A tall glazed door, 150 mm wide, needs one cross member that serves at both top and bottom: 600 a year. Datum: the member's outer edge, the door's rear face, and the middle of its length.

- The uprights are 20 wide and 12 thick. In the rear 6 mm their ends run right to the door's outer edge; in the front 6 mm they are mitred at 45°.
- The pane is 120 wide and 2 thick, with corners of 3 mm radius. Its edge lies 15 mm in from the outer edge and wants 1 mm of room. It is bedded against a lip at the front.
- A 6 × 6 bead holds the pane from behind, flush with the rear face and with the inner edge, 20 mm in. Its 1 × 15 pins enter at ±30, 3 mm from the rear.
- The corners must stay square under a 0.9 kg door hung from one upright.
- In plain view; room humidity 30 to 70 %.

Because the member is symmetrical about its middle, one piece does for top and bottom, and one jig drills all 600.

It is varnished mahogany, 20 × 12 mm and 150 long at the outer edge. The saw cuts both ends at 45°, which leaves 110 mm at the inner edge. The router then removes the rear 6 mm over the last 20 mm of each end, so that the mitred front half lies on the upright's tongue. Each corner gains a triangular glue face of about 180 mm², which holds it square better than the mitre alone.

The rebate for the glass starts 14 mm in from the outer edge, 1 mm short of the pane. It is 8 mm deep, for the 2 mm pane and the 6 mm bead, and leaves a 4 mm lip in front. It runs 122 mm along, into the mitres, and ends in the cutter's 3 mm radius.

The bead's pins get two 0.8 mm pilots, 9 deep.

CAD program (OpenSCAD, mm):

```openscad
// Door rail.

$fn = 96;

WIDTH = 150;
DEPTH = 40;
CASE_DEPTH = 28;
END_PINS = [-30, 30];
PIN_PILOT = 0.8;
PIN_DEPTH = 9;
FRAME = 20;
DOOR_T = DEPTH - CASE_DEPTH;
LAP = DOOR_T / 2;  // half lap behind each mitre
BEAD = 6;          // glazing beads and the rebate's corners
GLAZING_R = 3;
PANE_T = 2;
GLAZING_DEPTH = BEAD + PANE_T;
EPS = 0.01;

module glazing_rebate(length, pins) {
    translate([2 * FRAME - BEAD, 0, -EPS])
        linear_extrude(GLAZING_DEPTH + EPS)
            offset(r = GLAZING_R)
                offset(delta = -GLAZING_R)
                    square([2 * FRAME, length - 2 * (FRAME - BEAD)], center = true);

    // pilots
    for (y = pins)
        translate([FRAME - BEAD - PIN_DEPTH, y, BEAD / 2])
            rotate([0, 90, 0])
                cylinder(d = PIN_PILOT, h = PIN_DEPTH + EPS);
}

function mitred(length) = [
    [0, -length / 2],
    [FRAME, FRAME - length / 2],
    [FRAME, length / 2 - FRAME],
    [0, length / 2]
];

module laps() {
    for (end = [0, 1])
        mirror([0, end, 0])
            translate([-EPS, WIDTH / 2 - FRAME, -EPS])
                cube([FRAME + 2 * EPS, FRAME + EPS, LAP + EPS]);
}

module rail() {
    difference() {
        linear_extrude(DOOR_T)
            polygon(mitred(WIDTH));
        laps();
        glazing_rebate(WIDTH, END_PINS);
    }
}

rail();
```
